This part closes a greased worm gear in the track drive of a window cleaning robot, 100,000 a year, and shares the worm's bearings with the half case that it meets. From the wheel shaft's axis and the split plane, the worm lies in the plane at y 13.6 in two 7 x 3 mm ball bearings that start 6.5 mm either side of x 0, its 3 mm tail leaves toward -x, and the half case ends at x ±12.2 and from y -12.35 to 20.75, with tapered 4.1 mm spigots, 0.9 mm high, round screw holes at (-4.8, 23.35) and (14.8, 2.95). The wheel is 20.4 mm across and 3 mm deep on this side, its hub ends at 8.4 mm, a flanged 3 x 6 x 4 mm bush, its flange 9 mm across and 1.5 mm thick, guides the 3 mm shaft and takes up to 33 N sideways from it, a clip sits at 13.2 mm, and the worm thrusts with up to 26 N.

The cover has to hold bearings in line with another moulding and keep grease in. I use PA6-GF30 for stiffness, with 1.6 mm walls. The split runs through the worm's axis, so each half holds half of each bearing and both seats draw straight out of the mould. The force that pushes the worm away from the wheel lies in this plane, so at the worm's bearings it does not lever the cover off. The wheel shaft does lever it: its bush sits 11 mm above the split, and 33 N there makes 0.36 Nm. The cover would tip about an edge at least 9 mm from a screw, which puts about 40 N on the screws at most, and a 2.2 mm screw holds several hundred in glass-filled nylon.

A lip outside each bearing takes the 26 N of thrust on the outer ring only, and the seats leave 0.2 mm of end play in all. Two tapered sockets fit over the spigots with about 0.05 mm of play a side, so the halves line up before the screws go in. The screw ears are 2.5 mm thick.

The outer face is at 13 mm, just short of the clip. The bush is pressed into a 5.92 mm bore with its flange on the inside. The bearing blocks are cored out from the outer face to avoid thick sections.

The model, in build123d:

```python
"""Gear cover. It shuts the worm's bearings in, and the grease.
The axes run as in the brief, but from another origin: the wheel shaft's axis is at x 17.79, y 30.05, and the split plane at z 16.5. The outer face looks to +z."""

import math
from build123d import *

DRAFT = 0.6  # ribs, bosses and bores
SMALL = dict(d=2.2, length=8, head=4.2, high=1.8, pilot=1.75, clear=2.6, boss=4.6)
BELT_R = 23
BELT_PITCH, PULLEY_TEETH, BELT_TEETH = 5, 26, 48  # T5
PULLEY_X = (BELT_TEETH - PULLEY_TEETH) * BELT_PITCH / 4
UNIT_Z = 17.5
RING_MODULE = 0.6
RING_TEETH = 55
PINION_TEETH = 15
PINION_ANGLE = 144
WORM_MODULE = 0.6
WHEEL_TEETH = 32
WORM_D = 8
WORM_PLANE = 16.5
WORM_SHOULDER = 6.5
WORM_TAIL = 16.1
BEARING_BORE, BEARING_D, BEARING_W, BEARING_LIP_D = 3, 7, 3, 5.8  # 683; the lip touches its outer ring only
RING_OFFSET = RING_MODULE * (RING_TEETH - PINION_TEETH) / 2
SHAFT_AT = (PULLEY_X + RING_OFFSET * math.cos(math.radians(PINION_ANGLE)), BELT_R + RING_OFFSET * math.sin(math.radians(PINION_ANGLE)))
WORM_Z = SHAFT_AT[1] + (WORM_MODULE * WHEEL_TEETH + WORM_D) / 2
CASE_HALF, CASE_TOP, CASE_WALL, CASE_DEPTH, CASE_EAR = 12.2, 50.8, 1.6, 29.5, 2.5  # it is split through the worm's axis
CASE_SCREWS = [(13, 53.4), (32.6, 33)]
SMALL_BUSH_SEAT = CASE_DEPTH - 2.5


def slope(degrees):
    return math.tan(math.radians(degrees))


def pegs(spots, d, root, tip, draft=DRAFT):
    """Round bosses, or the core pins of holes: d across at the tip, wider toward the root."""
    way = 1 if tip > root else -1
    wide = d / 2 + abs(tip - root) * slope(draft)
    places = [Plane((x, y, root), z_dir=(0, 0, way)) for x, y in spots]
    return [Solid.make_cone(wide, d / 2, abs(tip - root), p) if draft else Solid.make_cylinder(d / 2, abs(tip - root), p) for p in places]


def holes(spots, d, z0, z1):
    return pegs(spots, d, z0, z1, 0)


def along_x(x0, x1, y, z, d):
    return Solid.make_cylinder(d / 2, abs(x1 - x0), Plane((min(x0, x1), y, z), z_dir=(1, 0, 0)))


def drafted(outline, rows):
    """A body through outline(inset) at each (z, inset) of rows."""
    return Solid.make_loft([outline(inset).face().outer_wire().moved(Pos(0, 0, z)) for z, inset in rows], ruled=True)


def oblong(at, width, height, radius):
    """The outline function of a rounded rectangle."""
    def outline(inset):
        with BuildSketch() as sketch:
            with Locations(at):
                RectangleRounded(width - 2 * inset, height - 2 * inset, radius - inset)
        return sketch.sketch
    return outline


def lean(z0, z1, inset=0, draft=DRAFT):
    """Rows for a body that narrows by its draft from z0 to z1."""
    return [(z0, inset), (z1, inset + abs(z1 - z0) * slope(draft))]


def case_outline(inset):
    low = UNIT_Z + 0.2
    return oblong((SHAFT_AT[0], (low + CASE_TOP) / 2), 2 * CASE_HALF, CASE_TOP - low, 3.5)(inset)


def case_room(floor, more=0):
    """The inside of either half of the gear case, between the blocks that carry the worm's bearings."""
    blocks = [oblong((SHAFT_AT[0] + s * (WORM_SHOULDER + 4.8), WORM_Z + 2), 10, 14, 1) for s in (-1, 1)]
    return drafted(case_outline, lean(WORM_PLANE, floor, CASE_WALL - more)).cut(*[drafted(outline, lean(WORM_PLANE, floor, more, -DRAFT)) for outline in blocks])


def block_pockets(face):
    """They core out the bearing blocks from the face of either half."""
    floor = WORM_PLANE + math.copysign(BEARING_D / 2 + CASE_WALL, face - WORM_PLANE)
    return [drafted(oblong((SHAFT_AT[0] + s * (CASE_HALF - 3), WORM_Z + 0.8), 2.5, 8.2, 1), lean(face, floor)) for s in (-1, 1)]


def bearing_seats():
    """Each bearing lies between a shoulder of the worm and a lip of the case, with 0.2 of end play in all."""
    x, lip = SHAFT_AT[0], WORM_SHOULDER + BEARING_W + 0.1
    steps = ((lip, BEARING_D + 0.02), (lip + 0.7, BEARING_LIP_D))
    return [along_x(x - reach, x + reach, WORM_Z, WORM_PLANE, d) for reach, d in steps] + [along_x(x - WORM_TAIL, x, WORM_Z, WORM_PLANE, BEARING_BORE + 0.5)]


floor = CASE_DEPTH - CASE_WALL
with BuildPart() as cover:
    add([drafted(case_outline, lean(WORM_PLANE, CASE_DEPTH))] + pegs(CASE_SCREWS, 6.8, WORM_PLANE, WORM_PLANE + CASE_EAR))
    add(case_room(floor), mode=Mode.SUBTRACT)
    add(pegs([SHAFT_AT], 9.4, floor, SMALL_BUSH_SEAT))
    cuts = holes([SHAFT_AT], 5.92, SMALL_BUSH_SEAT, CASE_DEPTH) + pegs([SHAFT_AT], 5.92, SMALL_BUSH_SEAT, SMALL_BUSH_SEAT + 0.3, 45) + bearing_seats() + block_pockets(CASE_DEPTH)
    cuts += holes(CASE_SCREWS, SMALL["clear"], WORM_PLANE, WORM_PLANE + CASE_EAR) + pegs(CASE_SCREWS, SMALL["boss"] - 0.4, WORM_PLANE, WORM_PLANE + 1, 3)
    add(cuts, mode=Mode.SUBTRACT)

result = cover.part
```
